Two motor controllers sit side by side on a plastic wall in a closed robot hull with no fan. Each loses about 3 W on a climb and can't shed it into the plastic, so they need a shared path for the heat.

Datum: the wall's face and the hull's floor. The boards' centres are 41 mm above the floor and 58 mm apart. Each is held by four M3 screws into the wall, on a rectangle 44 mm long and 32 high. Soft pads bring the heat to a plane parallel to the wall, and each board's cover, 57 x 45 mm, ends 0.5 mm short of that plane. A motor's mounting plate begins 30.5 mm ahead of the front board's centre, and the battery stands 95 mm from the wall. The floor stays cooler than the air above. 300 a year.

The boards lie flat on the wall and the cool surface is the floor, so the sink is an angle: an upright behind both boards and a foot over the floor. It is laser-cut from 2 mm aluminium sheet and bent once, which suits 300 a year and needs no special tool.

The upright is 116 mm long and 63 mm high, just enough to back both covers, which span 115 mm. Its eight holes are 3.6 mm, so the controllers' own M3 screws clamp it to the wall and it needs none itself.

The foot reaches 45 mm into the bay, less than half of the way to the battery. It adds open surface that no cover hides. It hangs 0.5 mm above the floor, so the screws, not the foot, set the height. That holds only if the bend doesn't open: 1° more than square, a usual error, lowers the foot's edge by 0.8 mm, on to the floor. The bend is therefore ordered as 88 to 90°, a band no narrower than the usual 1° either way, so that the foot can only tilt up, by 1.6 mm at its edge at most. The program draws the bend square, at its upper limit. The bend has a 2 mm inside radius, and the free corners are rounded by 3 mm for the hands that plug leads there. Black anodising helps it radiate. Its temperature on a long climb is to be measured.

CAD program (CadQuery, mm):

```python
"""Controller heat sink. The upright lies against y = 0, the wall's face; the foot lies on z = 0, which is 0.5 mm above the hull's floor, and reaches toward -y."""

import cadquery as cq

BOTH = (-1, 1)
ROOM = 84  # between the hull's floor and its ceiling
MID_Z = 97
FLOOR_Z = MID_Z - ROOM / 2
PLATE_HOLE = 3.6
CONTROLLERS_X, CONTROLLER_Z = (-104, -46), 96
BOARD_SCREWS = [(i * 22, j * 16) for i in BOTH for j in BOTH]
SINK_L, SINK_H, SINK_FOOT, SINK_T, SINK_LIFT, SINK_R = 116, 63, 45, 2, 0.5, 3  # the angle that cools both boards
SINK_X = sum(CONTROLLERS_X) / 2

CONTROLLER_TAPS = [(middle + x, CONTROLLER_Z + y) for middle in CONTROLLERS_X for x, y in BOARD_SCREWS]
SINK_HOLES = [(x - SINK_X, z - FLOOR_Z - SINK_LIFT) for x, z in CONTROLLER_TAPS]

# The bend is drawn square, at its upper limit; it is ordered as 88 to 90 degrees between upright and foot, so that the foot can't tilt down on to the floor
sink = (
    cq.Workplane("YZ")
    .moveTo(0, SINK_H)
    .lineTo(-SINK_T, SINK_H)
    .lineTo(-SINK_T, 2 * SINK_T)
    .tangentArcPoint((-2 * SINK_T, SINK_T), relative=False)
    .lineTo(-SINK_FOOT, SINK_T)
    .lineTo(-SINK_FOOT, 0)
    .lineTo(-2 * SINK_T, 0)
    .tangentArcPoint((0, 2 * SINK_T), relative=False)
    .close()
    .extrude(SINK_L / 2, both=True)
    .edges("(|Z and <Y) or (|Y and >Z)")
    .fillet(SINK_R)
)
holes = cq.Workplane("XZ").pushPoints(SINK_HOLES).circle(PLATE_HOLE / 2).extrude(SINK_T)

result = sink.cut(holes)
```
